Where a robot forearm splits into a fork, its motor room is open toward the wrist through a window 125 mm wide and 84 mm high. This part shuts the window after the screws behind it have been driven. It lies between the fork's cheeks, 125 mm apart, on seats about 16 mm high above and below the window, with six M4 threads at 0 and ±43.5 mm across and ±49 mm up from the window's centre. The turning wrist leaves at least 14 mm in front of the seats. Water and dust must stay out; 100 a year.

Only splash loads this plate, so its job is to seal and to stay clear of the wrist. It is milled from flat 6061-T6 bar, 122 × 112 × 10 mm, and leaves at least 4 mm to the wrist.

There is no seat along the cheeks. The plate therefore stops 1.5 mm short of each, and a bead of sealant fills the joint. Above and below, it overlaps the window by 14 mm. Bare metal on metal would let water creep in there, so the bead runs on along these two edges, and a film of the same sealant on the seats stops what comes in past the screws.

The 10 mm thickness lets the M4 heads sink: each seat is 8 mm wide and 5.5 deep, with 4.5 mm of metal below. The heads then lie 1.5 mm under the face, out of the wrist's way.

The part in CadQuery (millimetres):

```python
"""Throat plate, drawn where it sits in the forearm: x runs toward the wrist, the seats lie at x = 746, and the window's centre at y = -4.5, z = 0."""

import cadquery as cq


def grid(us, vs):
    return [(u, v) for u in us for v in vs]


CLEARANCE = {4: 4.5}

WRIST_GAP, THROAT_X, THROAT_T = (-67, 58), 746, 10
THROAT_SCREWS = grid((-48, -4.5, 39), (-49, 49))
THROAT_HALF, THROAT_JOINT = 56, 1.5

# Clearance holes; the screws' heads bear at the mouths.
result = (
    cq.Workplane("YZ", origin=(THROAT_X, sum(WRIST_GAP) / 2, 0))
    .rect(WRIST_GAP[1] - WRIST_GAP[0] - 2 * THROAT_JOINT, 2 * THROAT_HALF)
    .extrude(THROAT_T)
    .edges("|X")
    .fillet(4)
    .faces(">X")
    .workplane(origin=(0, 0, 0))
    .pushPoints(THROAT_SCREWS)
    .cboreHole(CLEARANCE[4], 8, THROAT_T - 4.5)
)
```
